- Top of a robot's left upper arm; swings on its drive from 10 degrees inward to 130 outward. 300 a year.
- Datum: the swing axis, fore and aft, at the arm's middle. The arm's own axis hangs 22 mm outboard.
- Drive: output face 28 behind; body 58 across, from 7 ahead of that face, with six M3 threads on a 52 circle. Its plug sockets, midway between two threads, face outboard and 45 degrees down. Its 46 mm bearing stands 1.5 proud. An O-ring 38 x 2 on its 38.5 flange must seal here.
- Drive's cap: 64 across, starting 44.5 ahead of the output face.
- Yoke: cheeks 28 ahead and behind; a wall 37.5 inboard, its top leaning 10 degrees inboard.
- Arm tube: 64 outside, 58.8 bore, starts 38 below; five M3 screws 43 below, every 60 degrees, none in front. Its three 4 mm vents, in front, 42.5 below and 8 apart, must run on through this part.
- Two lead plugs, 30.2 x 6 together, come up from the tube.
- 30 N m about either axis.

Two cylinders cross here: a 64 mm barrel round the drive and a 64 mm arm top, 22 mm apart. One milled piece of 6061 joins them without a seam, and at 30 N m it needs no stronger alloy.

The barrel's wall is 2.8 mm round the drive's 58.4 mm bore. It ends 44 mm from the output face, 0.5 mm short of the cap. On the output side of the bearing I cut a 42 mm gland, which leaves the 2 mm O-ring 1.75 mm.

With the arm fully raised, its top swings past the yoke's wall. Square shoulders would hit it, so the top is domed and clears the wall by about 0.8 mm.

Below, a 10 mm spigot enters the arm tube. Its 4.8 mm wall takes the M3 threads; arm twist puts 30 / (5 x 0.0293) = 205 N on each. A pocket in front, 30.6 x 14.3 mm, passes the plugs, and a curved one on the outboard side saves weight.

The part in FreeCAD (millimetres):

```python
"""Shoulder left."""

import math
import FreeCAD as App
import Part
from FreeCAD import Vector

ARM_OFFSET = 22
CLEAR = {2: 2.4, 2.5: 2.9, 3: 3.4, 4: 4.5, 5: 5.5, 6: 6.6, 8: 9.0}
COUNTERBORE = {2: 4.3, 3: 6.0, 4: 8.0, 5: 10.0, 6: 11.0, 8: 14.0}
LEAD = 0.5  # lead-in chamfers
WIDE_PLAY = 0.15  # off the spigots over 50
GAP = 1  # between links that turn on each other
BOARD, BOARD_GAP = 1.6, 2.9  # over the potted stator; pins are clipped to 1.5
NIP = 0.03
BULKHEAD = 2.5
GLAND = (42, 2.8)
SIX = tuple(range(0, 360, 60))


class SMALL:
    """A joint drive. Its output face lies at z = 0, and depths run toward -z."""

    body = 58
    front = 7  # depth of the housing's front face
    roller = (35, 46, 5)  # crossed roller bearing: bore, outside, width
    roller_at = 5.5
    gears_end = 25.5
    stator = (46, 31, 14)  # outside, bore, length over the end windings
    mount = (3, 52, SIX)  # thread, circle, angles

    race = (roller[0] + roller[1]) / 4
    shoulder = race - 1
    stator_at = gears_end + BULKHEAD + 0.5
    stator_end = stator_at + stator[2]
    board_at = stator_end + BOARD_GAP
    rear = board_at + BOARD


IDLER_SKIRT = 2.5
BARREL = SMALL.rear - IDLER_SKIRT - 0.5  # how far a link reaches over a drive with an idler cap
CHEEK_GAP = 28  # from the arm's middle to either cheek
ARM_R, ARM_TOP, RELIEF_R = 32, 23.5, 33.5
SLEEVE_TOP, SLEEVE_BORE, SPIGOT, SPIGOT_BORE = 38, 58.8, 10, 49
DOME_SLOT = (18, -28, 28, 6.3, 58)  # lightens the shoulder's dome: radius, from and to what angle, half width and depth
VENT_HOLE = 4
VENT_HOLES = [(x, -42.5) for x in (-8, 0, 8)]
ROLL_SOCKETS = 315  # they point down the arm's cable way
SLEEVE_SCREWS = (30, 90, 150, 210, 330)  # in the closed band round the spigot
FRONT, BACK = -1, 1
Y = Vector(0, 1, 0)
Z = Vector(0, 0, 1)


def polar(r, angle):
    return Vector(r * math.cos(math.radians(angle)), r * math.sin(math.radians(angle)), 0)


def closed(runs):
    """A face from points and three-point arcs, joined by lines."""
    edges = []
    for a, b in zip(runs, runs[1:] + runs[:1]):
        if len(a) == 3:
            edges.append(Part.Arc(*a).toShape())
        if (a[-1] - b[0]).Length > 1e-6:
            edges.append(Part.makeLine(a[-1], b[0]))
    return Part.Face(Part.Wire(edges))


def belt(a, b, r):
    """The outline of a belt round two equal circles that face along y."""
    along = (b - a).normalize()
    side = along.cross(Y)
    return closed([[a + side * r, a - along * r, a - side * r],
                   [b - side * r, b + along * r, b + side * r]])


def arc_slot(radius, start, end, r):
    """A slot along a circle, anticlockwise between two angles."""
    def tip(angle, turn):
        return [polar(radius, angle) + polar(r, angle + turn + a) for a in (0, 90, 180)]

    middle = (start + end) / 2
    outer = [polar(radius + r, a) for a in (start, middle, end)]
    inner = [polar(radius - r, a) for a in (end, middle, start)]
    return closed([outer, tip(end, 0), inner, tip(start, 180)])


def drive_seat(piece, d, depth):
    """Takes the roll drive. Its output bearing is the pilot, and the floor nips that bearing's outer ring before the housing seats; before the drive, which is open, lies the seal's gland."""
    pilot, wall = d.roller[1] / 2, d.body / 2 + 0.2
    gland, collar, floor = GLAND[0] / 2, GLAND[1] - d.roller_at, -d.roller_at - NIP
    profile = [(0, -GAP), (d.shoulder + 0.25, -GAP), (d.shoulder + 0.25, collar), (gland, collar),
               (gland, floor + 0.4), (gland + 0.4, floor), (pilot, floor), (pilot, LEAD - d.front),
               (pilot + LEAD, -d.front), (wall, -d.front), (wall, LEAD - depth), (wall + LEAD, -depth), (0, -depth)]
    face = closed([[Vector(r, CHEEK_GAP + z, 0)] for r, z in profile])
    piece = piece.cut(face.revolve(Vector(0, 0, 0), Y, 360))

    # Holes for cap screws
    m, circle, angles = d.mount
    above = m + 0.5
    grip = d.front - GAP - above
    bearing = CHEEK_GAP - GAP - above  # where the heads bear
    holes, heads = [], []
    for angle in angles:
        p = polar(circle / 2, ROLL_SOCKETS + 90 + angle)
        holes.append(Part.makeCylinder(CLEAR[m] / 2, grip + above, Vector(p.x, bearing - grip, p.y), Y))
        heads.append(Part.makeCylinder(COUNTERBORE[m] / 2, above, Vector(p.x, bearing, p.y), Y))
    return piece.cut(holes).cut(heads)


def make_shoulder():
    """A barrel round the roll drive, and the rounded top of the upper arm."""
    spigot, end = (SLEEVE_BORE - WIDE_PLAY) / 2, -SLEEVE_TOP - SPIGOT
    arm = Vector(ARM_OFFSET, 0, 0)

    round_r = ARM_R - 3
    cx, cz = ARM_R - round_r, ARM_TOP - round_r
    bend = round_r * math.sqrt(0.5)
    dome = closed([
        [Vector(0, 0, ARM_TOP)],
        [Vector(cx, 0, ARM_TOP), Vector(cx + bend, 0, cz + bend), Vector(ARM_R, 0, cz)],
        [Vector(ARM_R, 0, -SLEEVE_TOP)],
        [Vector(spigot, 0, -SLEEVE_TOP)],
        [Vector(spigot, 0, end + LEAD)],
        [Vector(spigot - LEAD, 0, end)],
        [Vector(SPIGOT_BORE / 2, 0, end)],
        [Vector(SPIGOT_BORE / 2, 0, -ARM_R - 2)],
        [Vector(0, 0, -ARM_R - 2)],
    ]).revolve(Vector(0, 0, 0), Z, 360).translated(arm)
    barrel = Part.makeCylinder(ARM_R, BARREL - GAP, Vector(0, CHEEK_GAP - BARREL, 0), Y)
    piece = dome.fuse(barrel).removeSplitter()

    for way in (FRONT, BACK):
        y = way * (CHEEK_GAP - GAP)
        relief = belt(Vector(0, y, 0), Vector(40, y, 23), RELIEF_R + 0.5)
        piece = piece.cut(relief.extrude(Vector(0, 10 * way, 0)))
    piece = piece.cut(Part.makeCylinder(RELIEF_R, 70 - BARREL, Vector(0, CHEEK_GAP - 70, 0), Y))
    piece = drive_seat(piece, SMALL, BARREL)

    # the plugs come up this way, and are pushed home from the front
    way_up = Part.makeBox(30.6, 14.3, 37.5, Vector(ARM_OFFSET - 30.6 / 2, -18.4 - 14.3 / 2, end))
    way_up = way_up.makeFillet(4.2, [e for e in way_up.Edges if e.BoundBox.ZLength > 1])
    piece = piece.cut(way_up)

    slot = arc_slot(*DOME_SLOT[:-1]).translated(arm + Vector(0, 0, end))
    piece = piece.cut(slot.extrude(Vector(0, 0, DOME_SLOT[-1])))

    holes = []
    for angle in SLEEVE_SCREWS:
        outward = polar(1, angle)
        seat = arm + outward * ARM_R + Vector(0, 0, -SLEEVE_TOP - SPIGOT / 2)
        holes.append(Part.makeCylinder(3 / 2, 11, seat, outward * -1))
    for x, z in VENT_HOLES:
        holes.append(Part.makeCylinder(VENT_HOLE / 2, 11, Vector(ARM_OFFSET + x, -ARM_R, z), Y))
    return piece.cut(holes).removeSplitter()


result = make_shoulder()
Part.show(result)
```
